Design the pin on which the robot's boom turns at the elbow. Take the arm's middle plane as datum. Two aluminium arm plates, each 10 mm thick, have their outer faces at 50 mm left and right, with 30 mm bores in line. Between them the boom turns through 120° on two plain bushes of 30 mm bore, which reach from 14 to 40 mm on each side.

The boom's actuator pulls with 22 kN, but 105 mm to the right of the middle, so the pin's load is far from even.

The pin must not turn in the soft plates or wander out. The left plate offers two M5 threads, 44 mm apart across the bore, and has 32 mm of radius round it. On the right, cables and the actuator move past, so nothing may stand out there. It gets rained on, and must come out for repair without a press. We build 25 robots a year, with one pin in each.

The offset pull sets the strength. About the left plate, the right plate must hold 22 × (105 + 45) / 90 = 36.7 kN. From that plate's middle to the bush's middle is about 18 mm, which makes 0.67 kN m. In a 30 mm round that is 670,000 / 2,650 = 253 MPa. Quenched and tempered 42CrMo4 carries this with ample margin; mild steel, at 235 MPa, would yield.

The shank is turned to 29.95 mm, so it slides through plates and bushes by hand. It is 100 mm long and ends flush with the right plate. Both ends have a 0.5 mm lead-in.

A flange 56 mm across and 5 mm thick lies on the left plate, inside its 64 mm of width. Two 5.5 mm holes take the M5 screws. They keep the pin in, and also stop it turning, so that wear stays in the bushes and not in the aluminium. Zinc plating protects it from rain.

The model, in FreeCAD:

```python
"""Elbow pin. The origin lies on its axis, in the left plate's outer face, 50 mm left of the arm's middle plane; z points left."""

import FreeCAD as App
import Part
from FreeCAD import Vector

CLEAR = {3: 3.4, 4: 4.5, 5: 5.5, 6: 6.6, 8: 9, 10: 11, 12: 13.5, 16: 16.5}  # ISO 273 clearance holes, but closer for M16
RUN = 0.05  # running clearance, taken off the shaft
LEAD_IN = 0.5
HEAVY_PIN = 30
ARM_W = 100
ELBOW_KEEPER_PCD = 44

d = HEAVY_PIN
grip = ARM_W
keeper = ELBOW_KEEPER_PCD
head = 5

shaft = Part.makeCylinder((d - RUN) / 2, grip, Vector(0, 0, -grip))
flange = Part.makeCylinder((keeper + 12) / 2, head)
part = shaft.fuse(flange).removeSplitter()

# a lead-in at both ends
rims = [e for e in part.Edges if min(abs(e.CenterOfMass.z + grip), abs(e.CenterOfMass.z - head)) < 1e-4]
part = part.makeChamfer(LEAD_IN, rims)

holes = [Part.makeCylinder(CLEAR[5] / 2, head + 2, Vector(x, 0, -1)) for x in (-keeper / 2, keeper / 2)]
part = part.cut(holes)

result = part
Part.show(result)
```
